Four fingers, often wet or sappy, pull on this handle of a pair of pruning shears with up to 300 N, centred 110 mm from the pivot, and they must not slide forward onto the blade. Measured from the pivot axis with x toward the handle's end, it encloses a waisted steel core up to 7 mm thick, which leaves it forward between x = 25 and 36 as a neck 8 mm thick and runs back on a falling curve to about (140, -40). With the shears shut, the palm's handle comes down to y = 4.4 near x = 55 and to y = 0 at its far end, and at least 10 mm must stay free between the two; 60,000 are needed a year, easy to spot in grass.

Orange PVC is moulded straight over the finished lever, so the plastic fills the core's waists and can't slide off. The mould parts on the widest line with 1.5° of draft and shuts on the steel neck, where the mouth gets a 1 mm rounded rim.

A front guard stands about 10 mm below the first finger hollow and stops the hand. Four hollows, about 2 mm deep and 20 to 25 mm apart, seat the fingers. The top stays at y = -9.4 or lower, which leaves 13.8 mm to the other handle.

At 15 mm thick the grip has 4 mm of plastic on each side of the core; over the thicker neck this falls to just under 2 mm. Along the neck's lower edge it is 1.9 mm, and 1 mm at the rounded rim, because the mouth's lower corner stands down at (25.2, -28). With the corner 0.9 mm higher, only 1.1 mm would be left at the mouth, and the rim would thin this to under 0.2 mm, a lip that may not fill and can peel. A 2.5 mm mould pin steadies the core near its far end and leaves a hole in the back.

CAD program (CadQuery, mm):

```python
"""Lower grip."""

import math
import cadquery as cq

DRAFT = 7  # of the forgings
BLADE_T = 4
BLADE_NECK = [(11.5, -19.8), (26.8, -13.6), (32, -14.2), (39, -18), (33, -29.4)]  # as forged
LAND_ROUND = 1.5
LOWER_ROWS = [
    (35.9, -13, 25.2, -28, 5.8, 0.9), (38.3, -12.3, 28.5, -29.5, 6, 0.9), (41.3, -11, 33, -31.5, 6.2, 0.9), (44, -10.1, 37, -33.5, 6.3, 0.9),
    (46, -9.8, 39.8, -34.3, 6.4, 0.9), (48, -9.7, 42.3, -32.8, 6.5, 0.8), (50.5, -9.6, 45, -29.4, 6.7, 0.7), (53.5, -9.5, 49.5, -26.4, 6.9, 0.6),
    (58, -9.4, 56.5, -24.4, 7.2, 0.4), (63, -9.4, 62.5, -25, 7.4, 0.3), (67.5, -9.6, 67, -25.8, 7.5, 0.3), (72, -9.9, 71, -24.9, 7.5, 0.3),
    (78.5, -10.7, 77, -23.8, 7.5, 0.3), (85.5, -11.8, 83.5, -24.6, 7.5, 0.3), (91, -12.8, 88.5, -26.2, 7.5, 0.3), (95.5, -13.7, 92.5, -27.3, 7.5, 0.3),
    (101, -15, 98, -27.2, 7.5, 0.3), (108.5, -17.3, 105, -28.5, 7.4, 0.3), (115, -19.7, 111, -30.9, 7.3, 0.3), (120.5, -22, 116, -33.4, 7.1, 0.3),
    (125.5, -24.4, 121, -34.1, 7, 0.3), (131.5, -27.8, 126.5, -35.6, 6.7, 0.3), (136.5, -31.5, 131.5, -38.4, 6.3, 0.3), (140.2, -35.4, 135.5, -40.8, 5.6, 0.2),
]
LOWER_NECK = (35, -18, 30, -25.5, 3, 0.6)
GRIP_DOME, GRIP_RIM, GRIP_DRAFT, SECTIONS = 5.8, 1, 1.5, 60
GRIP_WALL, CORE_T = 2.5, 7
PIN_D = 2.5
PIN_SEAT = 1.2
LOWER_PIN = (118, -27.6)
SPRING_FROM, SPRING_TO = (30.2, -12.8), (28.6, 8)
SPRING_ANGLE = math.degrees(math.atan2(SPRING_TO[1] - SPRING_FROM[1], SPRING_TO[0] - SPRING_FROM[0]))
PEG = [(-3, 0), (-3, 3.3), (-0.25, 3.3), (0.05, 2.2), (4.5, 1.5), (5, 0)]  # length and radius of a drafted seat and its peg


def polar(r, angle):
    return r * math.cos(math.radians(angle)), r * math.sin(math.radians(angle))


def handle_section(row, draft):
    """A rounded section between two points of the outline, widest at the parting."""
    x0, y0, x1, y1, half, square = row
    a, b = cq.Vector(x0, y0, 0), cq.Vector(x1, y1, 0)
    flank, crown = (0.65 + 0.85 * square) * half, (1.275 - 0.425 * square) * half
    lean = (b - a).normalized() * (flank * math.tan(math.radians(draft)))
    inward = lean + (b - a) * ((1 - square) / 4)
    return cq.Wire.assembleEdges([
        cq.Edge.makeBezier([a, a + lean + up * flank, a + inward + up * crown, b - inward + up * crown, b - lean + up * flank, b])
        for up in (cq.Vector(0, 0, 1), cq.Vector(0, 0, -1))
    ])


def handle(rows, draft, dome):
    """A smooth body along two rails through the rows, closed by a dome after the last one."""
    before, last = [cq.Vector((r[0] + r[2]) / 2, (r[1] + r[3]) / 2, 0) for r in rows[-2:]]
    ahead, side, end = (last - before).normalized() * dome, cq.Vector(*rows[-1][:2], 0) - last, []
    for along, size in (polar(1, angle) for angle in (62, 42, 24, 8)):
        a, b = last + ahead * along + side * size, last + ahead * along - side * size
        end.append((a.x, a.y, b.x, b.y, rows[-1][4] * size, rows[-1][5]))
    upper = [cq.Vector(r[0], r[1], r[4]) for r in rows + end]
    lower = [cq.Vector(r[2], r[3], r[5]) for r in rows + end]
    run = [0.0]
    for a, b, c, d in zip(upper, upper[1:], lower, lower[1:]):
        run.append(run[-1] + ((b - a).Length + (d - c).Length) / 2)
    rails = [cq.Edge.makeSpline(points, parameters=run) for points in (upper, lower)]
    sections = []
    for k in range(SECTIONS + 1):
        a, b = [rail.positionAt(run[-1] * k / SECTIONS, mode="parameter") for rail in rails]
        sections.append(handle_section((a.x, a.y, b.x, b.y, a.z, b.z), draft))
    return cq.Solid.makeLoft(sections)


def mould_pin(at):
    """The pin that stands in a grip's mould and seats in the back of its core."""
    return cq.Solid.makeCone(PIN_D / 2, PIN_D / 2 + CORE_T * math.tan(math.radians(DRAFT)), CORE_T,
                             cq.Vector(*at, PIN_SEAT - CORE_T / 2), cq.Vector(0, 0, -1))


def core(neck, rows):
    """The steel inside a grip: it grows out of the lever's neck and follows the grip at one wall's depth, square to its outline."""
    inner = []
    for before, row, after in zip(rows[:1] + rows, rows, rows[1:] + rows[-1:]):
        x0, y0, x1, y1, half, square = row
        across = cq.Vector(x1 - x0, y1 - y0, 0).normalized()
        a, b = (across * (GRIP_WALL / across.cross(cq.Vector(after[k] - before[k], after[k + 1] - before[k + 1], 0).normalized()).Length)
                for k in (0, 2))
        inner.append((x0 + a.x, y0 + a.y, x1 - b.x, y1 - b.y, min(half - GRIP_WALL, CORE_T / 2), square))
    return handle([neck, *inner], DRAFT, GRIP_DOME - GRIP_WALL)


def peg(seat, angle):
    """A spring seat with its peg, lying in the parting."""
    return (
        cq.Workplane("XY")
        .polyline(PEG).close()
        .revolve(360, (0, 0, 0), (1, 0, 0))
        .rotate((0, 0, 0), (0, 0, 1), angle)
        .translate((*seat, 0))
    )


def blade_body():
    """The end of the blade lever that the grip is moulded on, rounded on its upper side."""
    neck = cq.Workplane("XY").polyline(BLADE_NECK).close().extrude(BLADE_T, taper=DRAFT)
    return (
        neck.faces(">Z").edges().fillet(LAND_ROUND)
        .union(neck.mirror("XY"))
        .union(cq.Workplane(obj=core(LOWER_NECK, LOWER_ROWS[2:])))
        .union(peg(SPRING_FROM, SPRING_ANGLE))
    )


def grip_body(rows, pin):
    """A grip before its core is taken out: the handle, with a rounded rim at its mouth."""
    x0, y0, x1, y1, half, square = rows[0]
    across, rim = cq.Vector(x1 - x0, y1 - y0, 0).normalized(), []
    for cos, sin in (polar(1, angle) for angle in (0, 25, 50, 75)):
        ahead, inset = cq.Vector(across.y, -across.x, 0) * (GRIP_RIM * sin), GRIP_RIM * (1 - cos)
        a = cq.Vector(x0, y0, 0) + ahead + across * inset
        b = cq.Vector(x1, y1, 0) + ahead - across * inset
        rim.append(handle_section((a.x, a.y, b.x, b.y, half - inset, square), GRIP_DRAFT))
    return (
        cq.Workplane(obj=handle(rows, GRIP_DRAFT, GRIP_DOME))
        .union(cq.Workplane(obj=cq.Solid.makeLoft(rim)))
        .cut(cq.Workplane(obj=mould_pin(pin)))
    )


result = grip_body(LOWER_ROWS, LOWER_PIN).cut(blade_body())
```
